An angler drops a battery pack through a door in the deck of a bait boat, without seeing where its foot goes. This part, one in each float, guides the pack and holds it upright. The pack measures 36 × 69 × 124 mm and weighs 0.56 kg. Its underside must stand 64 mm above the float's floor, so that its top can be reached from the 41 × 86 mm door. The pack's centre lies 6.5 mm aft of the door's. Seen from the pack's centreline, the float's ABS walls stand 34 mm outboard and 48 mm inboard at a height of 125 mm, and lean away upward by 2° and 2.5°. Two ribs, 20 mm high, cross most of the floor 22 mm before and behind the centre. Some bilge water may lie there, and the boat gets set down hard. The part is glued into the float before the deck goes on. 10,000 a year.

Holding a pack gently, 64 mm above a wet floor, suits a block of closed-cell foam: it takes up shocks, grips without a clip and soaks up no water. It is moulded in one piece, filled through its foot.

The pocket is 95 mm deep. At the bottom it measures 34.2 × 67.2 mm, 1.8 mm less than the pack each way, so it grips the pack's foot. It opens by 1° a side to 37.5 × 70.5 mm, with a chamfer round the mouth, so sideways the pack finds its own way in. Lengthwise it doesn't always: the door leaves it 2 mm of play aft but 15 mm forward, and the chamfered mouth takes up only about 2 mm. The angler must let the pack down along the door's aft edge, and the boat's instructions must say so; further forward, it lands on the tub's rim. The walls are about 5.5 mm thick.

In a closed pocket, water that drips in would stay round the battery, and the air under a tight pack couldn't get out. Holes in the floor alone would let out the air but not all the water, as the foam closes round the lowest 52 mm of the pack. So four 6 mm drains, 10 mm to either side of the centre and 33 mm before and behind it, go through the floor and run up the end walls as grooves. They reach 1.5 mm past the pack's ends, so it can't cover them, and leave 3 mm of wall behind them. They miss the foot below, and widen upward by 1° a side, so that they leave the mould with the pocket's core.

Below the pocket a foot of 22 × 40 mm goes down to the floor and fits between the two ribs, which keep it in place lengthwise. The pack's 5.5 N on 880 mm² is only 6 kPa, little for foam.

A tall pack would rock on so small a foot. So a wing on each side reaches out to the float's wall, 40 mm long outboard and 24 mm inboard, and follows its lean. Glue under the foot and on the wings keeps the tub down when the pack is pulled out of its grip.

The part in build123d (millimetres):

```python
"""Battery tub. Grips a pack's foot and guides it up to the door. Its foot stands on the float's floor between two ribs, and a wing bears on each wall of the float.
The tub's z = 0 is the underside of the block round the pocket, 59 mm above the float's floor; its x points outboard."""

import math
from build123d import *

WALL = 2.0  # thickness of the float's walls and floor
RIM = [(0, 265), (156, 265), (170, -78), (137, -179), (84, -224), (0, -265)]
FACET_LEANS = (17, 42, 11, 25, 30)  # stern panel, ledge, cheek, lens facet, nose facet
RIM_Z, BAND_Z, BAND_LEAN = 155, 166, 1.5
LEDGE_Z, LEDGE_W, STEEP_LEAN = 177, 10, 13
KNUCKLE_FORE_Z, KNUCKLE_AFT_Z = 205, 195
RIDGE_X = 123
RIDGE_Y = -103
RIDGE_Z = 229
FLANGE_Z = 157.5  # top of the float's walls
HULL_INSETS = (14.5, 14.5, 14.5, 18, 18)  # from the rim: transom, side, cheek and the two bow facets
HULL_LEANS = (3, 2, 5, 10, 10)
TUNNEL_X, TUNNEL_LEAN = 66, 2.5
KEEL_X = 106
KEEL_Z = 4
HINGE_Y, HINGE_IN, HINGE_DOWN = -48, 3.6, 2.6
SILL_U, SILL_W, SILL_SLOPE = -59, 18.6, 17  # the sill round the door slopes down outward
DOOR_U = -32
PACK = (36, 69, 124)
PACK_R = 2
PACK_AFT = 6.5  # from the door's middle aft to the pack's
TUB_Z, TUB_WALL, TUB_H, TUB_R = 65, 5, 100, 6
TUB_GRIP, TUB_LEAD, TUB_FOOT, TUB_WINGS = 1.8, 1.5, (22, 40), ((40, 65), (24, 75))  # each wing's length and foot, outboard and inboard
TUB_DRAIN_D, TUB_DRAIN_AT = 6, (10, 33)  # they reach past the pack's ends, so that it can't cover them
STRETCHES = list(zip(RIM, RIM[1:]))


def tan(angle):
    return math.tan(math.radians(angle))


def facet(a, b, c, inside=(0, 0, RIM_Z)):
    """The plane through three corners, facing away from inside."""
    a, b, c = map(Vector, (a, b, c))
    normal = (b - a).cross(c - a).normalized()
    return Plane(a, z_dir=normal if normal.dot(a - Vector(inside)) > 0 else -normal)


def leaning(a, b, z, lean, inset=0.0):
    """The plane over the level line a to b that faces to its left and leans back by lean."""
    a, b = Vector(*a, z), Vector(*b, z)
    out = Vector(0, 0, 1).cross(b - a).normalized()
    return Plane(a - out * inset, x_dir=a - b, z_dir=out + Vector(0, 0, tan(lean)))


def corner(a, b, c):
    """Where three planes meet."""
    n, d = [p.z_dir for p in (a, b, c)], [p.z_dir.dot(p.origin) for p in (a, b, c)]
    return (n[1].cross(n[2]) * d[0] + n[2].cross(n[0]) * d[1] + n[0].cross(n[1]) * d[2]) / n[0].dot(n[1].cross(n[2]))


def level(z):
    return Plane.XY.offset(z)


def across(y):
    return Plane((0, y, 0), x_dir=(1, 0, 0), z_dir=(0, 1, 0))


def pad(width, length, radius, height, draft):
    """A rounded block from z = 0, up or down, that starts at the given size and widens."""
    with BuildPart() as block:
        for z in (0, height):
            more = abs(z) * tan(draft)
            with BuildSketch(level(z)):
                RectangleRounded(width + 2 * more, length + 2 * more, radius + more)
        loft(ruled=True)
    return block.part


STERN, LEDGE, CHEEK, LENS_FACET, NOSE = (leaning(a, b, BAND_Z, lean, (BAND_Z - RIM_Z) * tan(BAND_LEAN)) for (a, b), lean in zip(STRETCHES, FACET_LEANS))
STEEP = leaning(*STRETCHES[1], LEDGE_Z, STEEP_LEAN, LEDGE_W)
KNUCKLE_FORE, KNUCKLE_AFT = corner(STEEP, CHEEK, level(KNUCKLE_FORE_Z)), corner(STEEP, STERN, level(KNUCKLE_AFT_Z))
RIDGE = Vector(RIDGE_X, RIDGE_Y, RIDGE_Z)
CHAMFER = facet(KNUCKLE_FORE, KNUCKLE_AFT, RIDGE)


def on(plane, x=None, y=None, z=None):
    """The point of a plane that has the two given coordinates."""
    return corner(plane, *(cut for cut, v in ((Plane.YZ.offset(x or 0), x), (across(y or 0), y), (level(z or 0), z)) if v is not None))


KNUCKLE_WAY = (KNUCKLE_AFT - KNUCKLE_FORE).normalized()
HINGE_OUT = KNUCKLE_WAY.cross(Vector(0, 0, 1)).normalized()
HINGE = Plane(corner(STEEP, CHAMFER, across(HINGE_Y)) - Vector(HINGE_IN, 0, HINGE_DOWN), x_dir=HINGE_OUT, z_dir=HINGE_OUT.cross(KNUCKLE_WAY))
SILL = Plane((SILL_U, 0, SILL_W), x_dir=(1, 0, -tan(SILL_SLOPE)), z_dir=(tan(SILL_SLOPE), 0, 1))


def local(frame, plane):
    """A plane as seen in a piece's own frame."""
    origin = frame.to_local_coords(plane.origin)
    return Plane(origin, z_dir=frame.to_local_coords(plane.origin + plane.z_dir) - origin)


DOOR_MID = HINGE.from_local_coords(on(SILL, DOOR_U, 0))
TUB = Plane(Vector(DOOR_MID.X, DOOR_MID.Y, TUB_Z) + Vector(0, 0, PACK_AFT).cross(HINGE_OUT), x_dir=HINGE_OUT, z_dir=(0, 0, 1))
HULL_SIDES = [leaning(a, b, FLANGE_Z, -lean, inset) for (a, b), lean, inset in zip(STRETCHES, HULL_LEANS, HULL_INSETS)]
TUNNEL = leaning((TUNNEL_X, 0), (TUNNEL_X, 1), FLANGE_Z, -TUNNEL_LEAN)

with BuildPart() as tub:
    add(pad(PACK[0] + 2 * TUB_WALL - 1, PACK[1] + 2 * TUB_WALL - 1, TUB_R, TUB_H, 1))
    with Locations((KEEL_X + TUB_FOOT[0] / 2 - TUB.origin.X, 0, KEEL_Z + WALL - TUB_Z)):
        add(pad(*TUB_FOOT, 4, TUB_Z - KEEL_Z - WALL, 1))
    for wall, lean, (length, low) in zip((HULL_SIDES[1], TUNNEL), (HULL_LEANS[1], TUNNEL_LEAN), TUB_WINGS):
        reach = on(local(TUB, wall.offset(-WALL)), y=0, z=low).X
        with Locations((reach / 2, 0, low)):
            add(pad(abs(reach), length, 3, TUB_H - low, lean))
    with Locations((0, 0, TUB_WALL)):
        add(pad(PACK[0] - TUB_GRIP, PACK[1] - TUB_GRIP, PACK_R, TUB_H, 1), mode=Mode.SUBTRACT)
    chamfer(tub.faces().sort_by(Axis.Z)[-1].inner_wires().sort_by(SortBy.LENGTH)[-1].edges(), TUB_LEAD)
    with Locations(*((x * TUB_DRAIN_AT[0], y * TUB_DRAIN_AT[1], -1) for x in (1, -1) for y in (1, -1))):  # drains, and grooves up the end walls
        Cone(TUB_DRAIN_D / 2, TUB_DRAIN_D / 2 + (TUB_H + 2) * tan(1), TUB_H + 2, align=(Align.CENTER, Align.CENTER, Align.MIN), mode=Mode.SUBTRACT)

result = tub.part
```
